- Backbone of a motor-released cargo hook. Datum: x from the middle, z from the shut hook's underside.
- Hangs in a slot 11.2 mm wide and 85 mm long, roof at z = 107.5; M5 cross screws at x = ±23 and ±35, z = 102.5.
- In front: 6 mm pivot pins for jaw (-27, 33) and latch (9, 53), their far ends in a plate 15 mm away; M4 screws (20, 33), (20, 44), (-26, 75); a 9 mm wide post at x = 20 that must not turn; a 4 mm stop pin (-33.1, 44.1); 3 mm pins for the post (20, 38.5) and for the legs of the jaw's and latch's springs (-14.9, 50), (0.3, 38); a switch on M2 screws (-33.3, 60.15), (-33.3, 66.65).
- Behind: servo, 40 x 20 mm, centred (9, 73), its 13 mm boss passing forward at (19, 73), its ears on M3 screws at x = -15 and 33, z = 68 and 78; circuit board, 47 x 32 mm, at (0, 46), on M2 screws (±20, 56), (-20, 36). Leads pass to the front in a grommet, 9 mm hole at (-10, 90).
- Housings, 83 mm wide from z = 24.5 to 94: M3 screws at (±35, 86.5), (-30, 52), (30, 47). Round the lower two, both housings have 7.2 mm spigots, 1 mm long, the rear ones with a 5 x 1 mm O-ring before them.
- Load: 785 N, up to 14.5 mm off centre and 14 mm in front of the frame's mid-plane; up to 1.3 kN on each pin.
- The front gets wet; the back must stay dry. 1,800 a year.

One wall has to separate wet from dry and also hold both pivots true. I mill it from 7075, 11 mm thick to suit the slot, with the pockets on the dry side.

The web is 5 mm thick. A pivot pin bears on it with about half its load: 630 N / (6 x 5 mm²) = 21 MPa. In four fields without pins or screws, the web goes down to 2 mm. A 3.5 mm rim stiffens the edge. The load hangs 14 mm in front and bends the frame with 785 x 14 = 11,000 N mm; the two side rims alone, 2 x 3.5 x 11² / 6 = 141 mm³, would take that at 78 MPa, and 7075-T6 yields at about 500 MPa. The two pivot bores are reamed in one set-up to 0.02 mm, because the same pins must also enter the far plate.

The servo sits in its own pocket. Only its boss comes through, with an O-ring gland around it. A groove 1 mm deep keys the post against turning.

The tongue leaves 2.25 mm above each cross-screw hole. At 310 N on the worst screw, shear there is 310 / (2 x 2.25 x 11) = 6 MPa.

The part in build123d (millimetres):

```python
"""Centre frame. x and z as in the brief; y = 0 is the middle of the 11 mm thickness, and the front faces -y."""

from math import acos, asin, atan2, cos, degrees, dist, radians, sin, tan
from build123d import *

CLEAR = {3: 3.4, 4: 4.3, 5: 5.3}
PIN_PRESS = 0.02
SHOE_Z = 107.5
CROSS_XS = (-35, -23, 23, 35)
CROSS_Z = 102.5
TONGUE_L = 80
BODY_W, BODY_BOTTOM, BODY_TOP, BODY_CORNER, FRAME_CORNER = 83, 24.5, 94, 10, 3
FRAME_T, WEB_BACK, RIM_W = 11, 0.5, 3.5
FACE = FRAME_T / 2
GLAND_H = 0.75
HIGH_SCREWS, LOW_SCREWS = [(-35, 86.5), (35, 86.5)], [(-30, 52), (30, 47)]
SPIGOT_D = 7.2
SPIGOT_L = 1
HOOK_BOARD_Z = 46
HOOK_TAP = 5.5
HOOK_HOLES = [(-20, 10), (20, 10), (20, -10)]  # seen from behind
HOOK_HALF = 24.5
POST_X = 15.5
JAW_AT, ROLLER_AT, PAWL_AT, CAM_AT = (-27, 33), (-21, 60), (9, 53), (19, 73)
JAW_OPEN = 95
TAIL_BACK = -27.3
PAWL_HUB = 7
PAWL_TAPER = 7
HORN = (-13, 72, 3)
POST_TOP = 48
POST_KEY = 1
POST_PLAY = 0.04
POST_PIN = (20, 38.5)
POST_SCREWS = [(20, 33), (20, 44)]
PILLAR_AT = (-26, 75)
PIN_D = 6
SMALL_PIN = 3
STOP_PIN = 4
BUMPER_D = 8
BUMPER_ON_JAW = (-33.5, 26)
GROMMET_AT = (-10, 90)
GROMMET_HOLE = 9
CAM_HUB = 9
SERVO = (40, 20, 30)
SERVO_X = CAM_AT[0] - 10
SERVO_TOP = 3
SERVO_EARS = (54, 17)
SERVO_AT = (SERVO_X, CAM_AT[1])
SERVO_BOSS = 13
SERVO_FLOOR, SERVO_GLAND = SERVO_TOP + 0.1, (17, 1.05)  # only its boss passes the frame, through an O-ring in a closed gland
SERVO_HOLES, SERVO_TAP = [(SERVO_X + x, CAM_AT[1] + z) for x in (-24, 24) for z in (-5, 5)], 6.5
WIRE = 0.9
COIL_R = 6.75
JAW_LEG_ANGLES = (120, 365)
JAW_LEGS = (21, 10)
PAWL_LEG_ANGLES = (180, 80)
PAWL_ANCHOR_LEG = 17
SWITCH_HOLES = [(0.15, 6), (6.65, 6)]
JAW_SWITCH_AT = (TAIL_BACK, ROLLER_AT[1])
PAWL_SWITCH_AT = (HORN[0], 70)
JAW_SWITCH_HOLES, PAWL_SWITCH_HOLES = ([(x - v, z + u) for u, v in SWITCH_HOLES] for x, z in (JAW_SWITCH_AT, PAWL_SWITCH_AT))


def outline(points):
    """A face through corners (u, v) or (u, v, radius)."""
    corners = []
    for before, here, after in zip(points[-1:] + points[:-1], points, points[1:] + points[:1]):
        p = Vector(*here[:2])
        if len(here) == 2:
            corners.append([p])
            continue
        a, b = (Vector(*before[:2]) - p).normalized(), (Vector(*after[:2]) - p).normalized()
        half, r = acos(a.dot(b)) / 2, here[2]
        corners.append([p + a * (r / tan(half)), p + (a + b).normalized() * (r / sin(half) - r), p + b * (r / tan(half))])
    edges = []
    for corner, following in zip(corners, corners[1:] + corners[:1]):
        if len(corner) == 3:
            edges.append(Edge.make_three_point_arc(*corner))
        edges.append(Edge.make_line(corner[-1], following[0]))
    face = Face(Wire(edges))
    return face if face.normal_at().Z > 0 else -face


def both_sides(half):
    return half + [(-p[0], *p[1:]) for p in reversed(half)]


def inset(points, by):
    """An anticlockwise polygon with every side moved inward."""
    moved = []
    for before, here, after in zip(points[-1:] + points[:-1], points, points[1:] + points[:1]):
        a, b = (Vector(p[1] - q[1], q[0] - p[0]).normalized() for p, q in ((before, here), (here, after)))
        corner = Vector(*here) + (a + b) * (by / (1 + a.dot(b)))
        moved.append((corner.X, corner.Y))
    return moved


def depth(d):
    """The upright plane of a module, d toward its front."""
    return Plane.XZ.offset(d)


def rods(plane, points, d, length):
    """Cylinders that stand on a plane, or go into it if the length is negative."""
    way = plane.z_dir * (1 if length > 0 else -1)
    return [Solid.make_cylinder(d / 2, abs(length), Plane(plane.from_local_coords(p), z_dir=way)) for p in points]


def holes(plane, points, d, length):
    add(rods(plane, points, d, length), mode=Mode.SUBTRACT)


def box(u0, u1, v0, v1, r=None):
    return outline([(*p, r) if r else p for p in ((u0, v0), (u1, v0), (u1, v1), (u0, v1))])


def around(at, size, margin, r=None):
    u, v = size[0] / 2 + margin, size[1] / 2 + margin
    return box(at[0] - u, at[0] + u, at[1] - v, at[1] + v, r)


def polar(r, angle, about=(0, 0)):
    return about[0] + r * cos(radians(angle)), about[1] + r * sin(radians(angle))


def bearing(of, about):
    return degrees(atan2(of[1] - about[1], of[0] - about[0]))


def swung(p, angle, about):
    return polar(dist(p, about), bearing(p, about) + angle, about)


def body_outline(top_corner=BODY_CORNER):
    x = BODY_W / 2
    return both_sides([(x - BODY_CORNER, BODY_BOTTOM), (x, BODY_BOTTOM + BODY_CORNER), (x, BODY_TOP - top_corner),
                       (x - top_corner, BODY_TOP)])


PAD_ANGLE = bearing(CAM_AT, PAWL_AT) - degrees(asin(CAM_HUB / 2 / dist(CAM_AT, PAWL_AT)))
ARM_ANGLE = PAD_ANGLE + PAWL_TAPER
STOP_AT = swung(polar(BUMPER_D / 2, 180, BUMPER_ON_JAW), -JAW_OPEN, JAW_AT)
PAWL_LEG_SLANT = radians(ARM_ANGLE + 90 - PAWL_LEG_ANGLES[1])
PAWL_LEGS = PAWL_ANCHOR_LEG, round((PAWL_HUB + WIRE / 2 + COIL_R * cos(PAWL_LEG_SLANT)) / sin(PAWL_LEG_SLANT), 2)


def beside_leg(pivot, angle, along, outward):
    """A place beside the leg that leaves a latch spring's coil at the angle; along counts anticlockwise."""
    return polar(along, angle + 90, polar(COIL_R + WIRE / 2 + outward, angle, pivot))


PEGS = [beside_leg(JAW_AT, JAW_LEG_ANGLES[0], 2 - JAW_LEGS[0], SMALL_PIN / 2),
        beside_leg(PAWL_AT, PAWL_LEG_ANGLES[0], PAWL_LEGS[0] - 2, SMALL_PIN / 2)]
HOOK_BOSSES = [(-u, HOOK_BOARD_Z + v) for u, v in HOOK_HOLES]
FRAME_R, THIN_WEB, SERVO_ROOM = 2.7, 3.5, (SERVO[0] + 0.6, SERVO[1] + 2.4)
THIN_FIELDS = [[(-15.5, 28.5), (-3.5, 28.5), (-3.5, 42), (3, 42), (3, 58.5), (-11.5, 58.5), (-11.5, 47.5), (-15.5, 43.5)],
               [(4, 28.5), (13.5, 28.5), (13.5, 38.5), (4, 38.5)], [(24.5, 53), (37.5, 53), (37.5, 60.3), (24.5, 60.3)],
               [(-2, 87.5), (21, 87.5), (6.5, 102.5), (-2, 102.5)]]


def servo_room():
    return around(SERVO_AT, SERVO_ROOM, 0, FRAME_R)


def post_groove():
    return box(POST_X - POST_PLAY / 2, HOOK_HALF + POST_PLAY / 2, BODY_BOTTOM - 2 * FRAME_R, POST_TOP + FRAME_R, FRAME_R)


back, x = depth(-FACE), BODY_W / 2 - RIM_W
left, right, low, high = SERVO_X - SERVO_ROOM[0] / 2, SERVO_X + SERVO_ROOM[0] / 2, CAM_AT[1] - 9, CAM_AT[1] + 9
with BuildPart() as frame:
    edge = body_outline(FRAME_CORNER)[:3] + [(TONGUE_L / 2, BODY_TOP - 1, 5.3), (TONGUE_L / 2, SHOE_Z - 0.1, 1)]
    extrude(back * outline(both_sides(edge)), FRAME_T)
    floor, gable = [(*p, FRAME_R) for p in inset(body_outline(), RIM_W)[:2]], [(20, 90.5, 2), (7.2, 103.5, FRAME_R)]
    pocket = floor + [(x, low, FRAME_R), (right, low, 2), (right, 90.5, FRAME_R), *gable]
    pocket += both_sides(floor + [(x, 82.6, FRAME_R), (30.5, 82.6, 2), (30.5, 90.5, FRAME_R), *gable])[7:]
    with BuildSketch(back):
        add(outline(pocket))
        add(box(SERVO_X - SERVO_EARS[0] / 2, left, low, high, 2), mode=Mode.SUBTRACT)  # seat of the servo's ear
        with Locations(HOOK_BOSSES):
            Circle(2.5, mode=Mode.SUBTRACT)
    extrude(amount=FACE + WEB_BACK, mode=Mode.SUBTRACT)
    extrude([back * outline([(*p, FRAME_R) for p in field]) for field in THIN_FIELDS], FACE + THIN_WEB, mode=Mode.SUBTRACT)
    extrude(back * servo_room(), FACE + SERVO_FLOOR, mode=Mode.SUBTRACT)
    holes(depth(SERVO_FLOOR), [CAM_AT], *SERVO_GLAND)
    holes(back, SERVO_HOLES, 3, SERVO_TAP)
    holes(back, HOOK_BOSSES, 2, HOOK_TAP)
    for points, d in (([JAW_AT, PAWL_AT], PIN_D - PIN_PRESS), ([POST_PIN, *PEGS], SMALL_PIN - PIN_PRESS),
                      ([STOP_AT], STOP_PIN - PIN_PRESS), (POST_SCREWS + [PILLAR_AT], 4), (JAW_SWITCH_HOLES, 2),
                      (HIGH_SCREWS + LOW_SCREWS, CLEAR[3]), ([(u, CROSS_Z) for u in CROSS_XS], CLEAR[5]),
                      ([GROMMET_AT], GROMMET_HOLE), ([CAM_AT], SERVO_BOSS + 0.2)):
        holes(back, points, d, FRAME_T)
    holes(depth(FACE), LOW_SCREWS, SPIGOT_D + 0.2, -SPIGOT_L)  # pilots of the shells
    holes(depth(WEB_BACK), LOW_SCREWS, SPIGOT_D + 0.2, SPIGOT_L + GLAND_H)
    extrude(depth(FACE) * post_groove(), -POST_KEY, mode=Mode.SUBTRACT)

result = frame.part
```
